Each track of an undersea crawler runs on a pair of parallel side frames. Something has to hold the pair apart and make them act as one.

- The frames' facing sides are 120 mm apart, and the members to be joined are 50.8 mm high.
- Sprockets 253 mm in diameter turn in the same gap. At the tightest places their centres can come within 172 mm of the joining piece's middle, on either side and at its own height.
- Uneven ground can push one frame up against the other with 2 kN at a single joining piece.
- It works in sea water to 100 m depth and is then stored dry.
- The frames are welded aluminium.
- Fourteen are needed a year. Twelve lie level; the other two join members that slope by 13° along the track, and lean with them.

The sprockets leave 2 × (172 − 126.5) = 91 mm along the track. A 50.8 mm square tube uses just over half of that and matches the height of the members it joins. It is aluminium 6061-T6, so it welds to the frames, and it is sawn square to 120 mm. The saw cut therefore sets the gap.

The wall is 3.2 mm. With both ends held, 2 kN across the gap gives 2,000 × 60 = 120 N m at each end. Over a section modulus of 9,100 mm³ that is 13 MPa, so the tube is stiff rather than highly stressed.

Welding to the frames can close both ends. One 6 mm hole, drilled through two opposite walls at mid-length, lets the sea in and out, so the tube carries no outside pressure. Welded in with the hole upright, the twelve level tubes don't store salt water. With that hole alone, each of the two that lean would keep about 5 ml in its low corner. So there is a second 6 mm hole at mid-length, through the lower wall only, with its centre 19 mm from the first hole's. Its edge comes within 0.2 mm of the side wall, so the corner drains. All fourteen tubes have both holes and stay one part; the two that lean are welded in with the second hole underneath, on the low side.

The model, in build123d:

```python
"""Frame spacer."""

import math
from collections import namedtuple
from build123d import *

Tube = namedtuple("Tube", "w h wall length mitres holes", defaults=((0, 0), ()))  # along X, w along Y; no wall: flat bar
Hole = namedtuple("Hole", "x face d both reamed", defaults=(True, False))  # drilled from that face, through one wall or both
UP = (Align.CENTER, Align.CENTER, Align.MIN)
SQUARE = 50.8
THIN = 3.2
DRAIN = 6  # floods and drains the tube
LOW_DRAIN_Y = 19  # a second hole, through the lower wall only, drains the low corner of a tube that leans
TRUSS_GAP = 120
FRAME_SPACER = Tube(SQUARE, SQUARE, THIN, TRUSS_GAP, holes=[Hole(TRUSS_GAP / 2, "+Z", DRAIN)])


def drilled_from(tube, hole):
    """A hole's mouth, the way in and its depth."""
    way = -1 if hole.face[0] == "+" else 1
    size = tube.w if hole.face[1] == "Y" else tube.h
    mouth = (hole.x, -way * size / 2, 0) if hole.face[1] == "Y" else (hole.x, 0, -way * size / 2)
    return mouth, (0, way, 0) if hole.face[1] == "Y" else (0, 0, way), size if hole.both else tube.wall + 1


tube = FRAME_SPACER

first, last = (math.tan(math.radians(m)) * tube.w / 2 for m in tube.mitres)
with BuildPart() as part:
    with BuildSketch():
        Polygon((-first, -tube.w / 2), (tube.length - last, -tube.w / 2), (tube.length + last, tube.w / 2), (first, tube.w / 2), align=None)
    extrude(amount=tube.h / 2, both=True)
    if tube.wall:
        with BuildSketch(Plane.YZ.offset(-tube.w)):
            Rectangle(tube.w - 2 * tube.wall, tube.h - 2 * tube.wall)
        extrude(amount=tube.length + 2 * tube.w, mode=Mode.SUBTRACT)
    for hole in tube.holes:
        mouth, way, depth = drilled_from(tube, hole)
        with Locations(Plane(mouth, z_dir=way)):
            Cylinder(hole.d / 2, depth, align=UP, mode=Mode.SUBTRACT)
    with Locations((tube.length / 2, LOW_DRAIN_Y, -tube.h / 2)):
        Cylinder(DRAIN / 2, tube.wall + 1, align=UP, mode=Mode.SUBTRACT)

result = part.part
```
